- A toy fire truck's cab roof. It tips up 60°, stays shut by itself, and comes off when a child removes one screw.
- Datum: x from the centre line, y forward from the rear axle, z from the floor.
- Hinge axis: y = 42.5, z = 70.
- Cab, left: a 10 mm journal from x = −20.7 to −23.1; the screw's 12 mm flange seats on its end.
- Cab, right: a 4 mm pin from x = 16.6 to 14.8.
- Cab, middle: a spring leaf about 10 mm wide. Its rounded tip lies about 6.5 mm from the axis, behind and below it. It should be bent about 0.3 mm when the roof is shut, and never more than 0.7 mm.
- Cab ceiling: z = 72, from y = 53 forward, with a rib 2.6 mm high at y = 65.5.
- Cab, stop: ribs whose ends lie in a plane that falls from the hinge axis toward the rear, 60° below level. The roof's rear edge, level with the axis when shut, meets them when it is open.
- Behind: the tank's front at y = 33.
- ASTM F963 applies with the roof off: no round hole that traps a finger in a wall under 1.58 mm.
- Loads: 50 N down, 67 N pull.

Journal and pin both point left, so the roof goes on sideways. Its rear is a hollow barrel of 7 mm radius about the hinge axis. The left cheek has a 10.2 mm bore for the journal, and a 1.4 mm web inside has a 4.2 mm eye for the pin. One stepped pin of the mould forms both bores, which keeps them in line.

The cheek is 1.8 mm thick where most walls are 1.4 mm, because its round bore is open to fingers when the roof is off. It ends 0.3 mm short of the screw's flange and turns freely.

A rib in the middle of the barrel rides on the cab's leaf. A flat ramp on it, 6.55 mm from the axis, lets the leaf relax to about 0.3 mm when the roof is shut; opening bends it further, so the roof holds itself down.

The cap rests on the cab at z = 72. The two horns on top and the hatch are hollow as well, so that they don't sink. Under the hatch's notch the hollow is lower, up to z = 76.6, and runs back to y = 44.4; without it the rear of the hatch would be about 2.6 mm thick under the notch and 4.2 mm beside it. The notch is 14 mm wide, because one of 10 mm would still leave lumps about 3 mm thick beside it; so the walls round it are 1.2 to 1.6 mm. ABS, moulded in colour.

CAD program (FreeCAD, mm):

```python
"""Roof. Tips up on its barrel: an eye takes the cab's pin, the left cheek runs on its journal, and a cam rib rides on its leaf."""

import math

import FreeCAD as App
import Part
from FreeCAD import Vector

WALL, RIB = 1.4, 1
DRAFT, CORE_DRAFT = 1, 0.6  # on the cam rib and in the hatch; on the eye's web and inside the cheeks
LAP = 1  # how far a feature reaches into the one that it grows from
FAR = 70  # reach of a cut that goes right through
PLAY = 0.3
FLANGE_D = 12
STUB_D = 10
DECK_TOP = 43
CAB_TOP = 72
BACK_WALL_TOP = 63
TONGUE_END = 25
XZ = App.Rotation(Vector(1, 0, 0), 90)  # takes a profile's x and y to x and z
YZ = App.Rotation(Vector(1, 1, 1), 120)  # takes a profile's x and y to y and z
BARREL_Y, BARREL_Z, BARREL_R, CHEEK_OUT = 42.5, 70, 7, 23
BARREL_PLACE = App.Placement(Vector(0, BARREL_Y, BARREL_Z), YZ)
CHEEK_IN, CHEEK_T = 21, 1.8  # the left cheek is too thick for its round bore to trap a finger (ASTM F963, circular holes)
ROOF_SEAT = CHEEK_IN + CHEEK_T + PLAY
EAR_IN = 16.6
EYE_R = 4.2
ROOF_PIN_D = 4
CAM_RAMP_R, CAM_RAMP_ANGLE = 6.55, 46  # the ramp on which the leaf, bent by 0.3, holds the roof shut
JOURNAL_FIT = 0.2
ROOF_HALF, ROOF_FRONT, ROOF_BOW, ROOF_CORNER = 21.3, 72, 1.5, 5.5
ROOF_FOOT, ROOF_TOP, ROOF_RAKE, ROOF_LEAN, ROOF_EDGE = 68.5, 76.5, 4, 9, 4.2
HATCH_HALF, HATCH_REAR, HATCH_FRONT, HATCH_TOP = 8.5, 43, 57, 79.5
HATCH_TEETH, TOOTH_PITCH, TOOTH_W, TOOTH_L = 5, 3.5, 1.8, 2
HATCH_NOTCH_HALF, HATCH_NOTCH, HATCH_NOTCH_DEPTH = 7, 48.5, 1.5  # so wide that only walls stand beside it
HORN_X, HORN_REAR, HORN_FRONT, HORN_REAR_W, HORN_FRONT_W, HORN_TOP, HORN_H = 13, 51.5, 67.5, 5.5, 8.5, 80.5, 5
RAIL_TOP = 87


def tan(degrees):
    return math.tan(math.radians(degrees))


def both(shape):
    """A feature of the right side and its twin on the left."""
    return [shape, shape.mirror(Vector(0, 0, 0), Vector(1, 0, 0))]


def outline(corners, place, inset=0):
    """A closed wire through corners (u, v) or (u, v, radius), listed counterclockwise."""
    points = [Vector(corner[0], corner[1], 0) for corner in corners]
    stops = []
    for i, (u, v, *radius) in enumerate(corners):
        here = points[i]
        d1 = (here - points[i - 1]).normalize()
        d2 = (points[(i + 1) % len(points)] - here).normalize()
        inward = (d2 - d1) * (1 / d1.cross(d2).z)
        if radius:
            centre, r = here + inward * radius[0], radius[0] - inset
            stop = [
                centre + Vector(d1.y, -d1.x, 0) * r,
                centre - (d2 - d1).normalize() * r,
                centre + Vector(d2.y, -d2.x, 0) * r,
            ]
        else:
            stop = [here + inward * inset]
        stops.append([place.multVec(p) for p in stop])
    edges = []
    for i, stop in enumerate(stops):
        if len(stop) == 3:
            edges.append(Part.Arc(*stop).toShape())
        edges.append(Part.LineSegment(stop[-1], stops[(i + 1) % len(stops)][0]).toShape())
    return Part.Wire(edges)


def across(corners, x0, x1):
    """A side profile (y, z), extruded from x0 to x1."""
    return Part.Face(outline(corners, App.Placement(Vector(x0, 0, 0), YZ))).extrude(Vector(x1 - x0, 0, 0))


def along(corners, y0, y1):
    """A cross section (x, z), extruded from y0 to y1."""
    return Part.Face(outline(corners, App.Placement(Vector(0, y0, 0), XZ))).extrude(Vector(0, y1 - y0, 0))


def turned(corners):
    """A profile (radius, z), revolved about z."""
    face = Part.Face(outline(corners, App.Placement(Vector(0, 0, 0), XZ)))
    return face.revolve(Vector(0, 0, 0), Vector(0, 0, 1), 360)


def tapered(plan, z0, z1, draft, inset=0):
    """A solid that stands on its plan at z0 and tapers toward z1."""
    start = App.Placement(Vector(0, 0, z0), App.Rotation())
    end = App.Placement(Vector(0, 0, z1), App.Rotation())
    return Part.makeLoft([outline(plan, start, inset), outline(plan, end, inset + abs(z1 - z0) * tan(draft))], True, True)


def edges_at(solid, z):
    """The edges that lie flat at height z."""
    return [e for e in solid.Edges if abs(e.CenterOfMass.z - z) < 0.001]


def flanked(corners, x0, x1, z, lean):
    """A side profile between flanks that pass x0 and x1 at height z and lean together upward."""
    low, high = min(c[1] for c in corners) - LAP, max(c[1] for c in corners) + LAP
    below, above = (z - low) * tan(lean), (high - z) * tan(lean)
    section = [(x0 - below, low), (x1 + below, low), (x1 - above, high), (x0 + above, high)]
    return across(corners, x0 - 5, x1 + 5).common(along(section, -3 * FAR, 3 * FAR))


def block(x0, x1, y0, y1, z0, z1, corner=0, edge=0, draft=DRAFT, inset=0):
    """A block that stands on its outline at z0 and tapers toward z1; edge rounds the end at z1, inset lowers it and narrows the outline."""
    radius = [corner] if corner else []
    plan = [(x0, y0, *radius), (x1, y0, *radius), (x1, y1, *radius), (x0, y1, *radius)]
    end = z1 - inset
    solid = tapered(plan, z0, end, draft, inset)
    if edge:
        solid = solid.makeFillet(edge, edges_at(solid, end))
    return solid


def rod(start, end, d):
    """A round pin or hole, d across."""
    way = end - start
    return Part.makeCylinder(d / 2, way.Length, start, way)


def roof_cap(inset=0):
    """The roof ahead of its barrel: bowed in front and rising forward."""
    side, top = ROOF_FRONT - ROOF_BOW, ROOF_TOP - inset
    plan = [(-ROOF_HALF, TONGUE_END), (ROOF_HALF, TONGUE_END), (ROOF_HALF, side, ROOF_CORNER), (0, ROOF_FRONT, 150), (-ROOF_HALF, side, ROOF_CORNER)]
    cap = tapered(plan, ROOF_FOOT, top, ROOF_LEAN, inset)
    # all round the top but for its rear edge
    cap = cap.makeFillet(ROOF_EDGE - inset, [e for e in edges_at(cap, top) if e.BoundBox.YMax > BARREL_Y])
    cap = cap.cut(Part.makeBox(2 * FAR, BARREL_Y + 0.6, 2 * FAR, Vector(-FAR, 0, 0)))
    return cap.rotated(Vector(0, BARREL_Y, ROOF_TOP), Vector(1, 0, 0), ROOF_RAKE)


def horn(inset=0):
    """A horn on the roof, which widens toward the front."""
    rear, front, top = HORN_REAR_W / 2, HORN_FRONT_W / 2, HORN_TOP - inset
    plan = [(HORN_X - rear, HORN_REAR, 2.4), (HORN_X + rear, HORN_REAR, 2.4), (HORN_X + front, HORN_FRONT, 3), (HORN_X - front, HORN_FRONT, 3)]
    solid = tapered(plan, top - HORN_H, top, 4, inset)
    if not inset:
        solid = solid.makeFillet(1.6, edges_at(solid, top))
    return solid


def under_roof():
    """All below the roof's rim and its barrel's rear edge."""
    return across([(0, DECK_TOP), (2 * FAR, DECK_TOP), (2 * FAR, CAB_TOP), (BARREL_Y, CAB_TOP), (BARREL_Y, BARREL_Z), (0, BARREL_Z)], -FAR, FAR)


def roof_room():
    """The roof's hollow between its cheeks."""
    room = roof_cap(WALL).multiFuse([
        rod(axis(CHEEK_OUT), axis(-CHEEK_OUT), 2 * (BARREL_R - WALL)),
        block(-HATCH_HALF, HATCH_HALF, HATCH_NOTCH, HATCH_FRONT, CAB_TOP + 2, HATCH_TOP, inset=WALL),
        block(-HATCH_HALF, HATCH_HALF, HATCH_REAR, HATCH_FRONT, CAB_TOP + 2, HATCH_TOP - HATCH_NOTCH_DEPTH, inset=WALL),  # runs on under the notch
        *both(horn(WALL)),
        under_roof(),
    ]).removeSplitter()
    return room.common(flanked([(0, DECK_TOP), (2 * FAR, DECK_TOP), (2 * FAR, RAIL_TOP), (0, RAIL_TOP)], -CHEEK_IN, CHEEK_IN, BARREL_Z + BARREL_R - WALL, CORE_DRAFT))


def axis(x):
    """The point at x on the barrel's axis."""
    return Vector(x, BARREL_Y, BARREL_Z)


left, eye_out, mid_wall = PLAY - ROOF_SEAT, EAR_IN - PLAY, BARREL_R - WALL / 2
barrel = turned([(0, left), (FLANGE_D / 2, left), (BARREL_R, left + 0.1, 0.5), (BARREL_R, CHEEK_OUT - 0.2, 1), (0, CHEEK_OUT)])
barrel = barrel.transformed(BARREL_PLACE.toMatrix())
rear, front, foot, top = BARREL_Y - EYE_R, BARREL_Y + EYE_R, BARREL_Z - EYE_R, BARREL_Z + mid_wall - 0.3
eye = [(rear, foot, EYE_R - 0.3), (front, foot, EYE_R - 0.3), (front + 0.2, top), (BARREL_Y - 2, top), (rear - 0.2, BARREL_Z + EYE_R)]

cam_rib = block(-RIB, RIB, BARREL_Y - 2 * BARREL_R, BARREL_Y - 3, BARREL_Z + BARREL_R, BACK_WALL_TOP).common(barrel)
ramp = Part.makeBox(2 * FAR, 2 * FAR, FAR, Vector(-FAR, -FAR, CAM_RAMP_R))
ramp_place = App.Placement(axis(0), App.Rotation(Vector(1, 0, 0), 90 + CAM_RAMP_ANGLE))
cam_rib = cam_rib.cut(ramp.transformed(ramp_place.toMatrix()))

roof = roof_cap().cut(under_roof())
roof = roof.fuse(barrel).removeSplitter()
hatch = block(-HATCH_HALF, HATCH_HALF, HATCH_REAR, HATCH_FRONT, ROOF_TOP - LAP, HATCH_TOP, 0.8, 0.4, 4)
teeth = []
for i in range(HATCH_TEETH):
    x = (i - (HATCH_TEETH - 1) / 2) * TOOTH_PITCH
    teeth.append(block(x - TOOTH_W / 2, x + TOOTH_W / 2, HATCH_FRONT - TOOTH_L, HATCH_FRONT + TOOTH_L, ROOF_TOP, HATCH_TOP, draft=4))
roof = roof.fuse(hatch).multiFuse(teeth).removeSplitter()
roof = roof.cut(block(-HATCH_NOTCH_HALF, HATCH_NOTCH_HALF, HATCH_REAR - LAP, HATCH_NOTCH, HATCH_TOP + 0.1, HATCH_TOP - HATCH_NOTCH_DEPTH, draft=4))
roof = roof.multiFuse(both(horn())).removeSplitter()
roof = roof.cut(roof_room())
roof = roof.multiFuse([cam_rib, flanked(eye, eye_out - WALL, eye_out, BARREL_Z, -CORE_DRAFT)]).removeSplitter()
roof = roof.cut(rod(axis(-CHEEK_OUT), axis(LAP - CHEEK_IN), STUB_D + JOURNAL_FIT))
roof = roof.cut(rod(axis(0), axis(EAR_IN), ROOF_PIN_D + JOURNAL_FIT))

result = roof.removeSplitter()
Part.show(result)
```
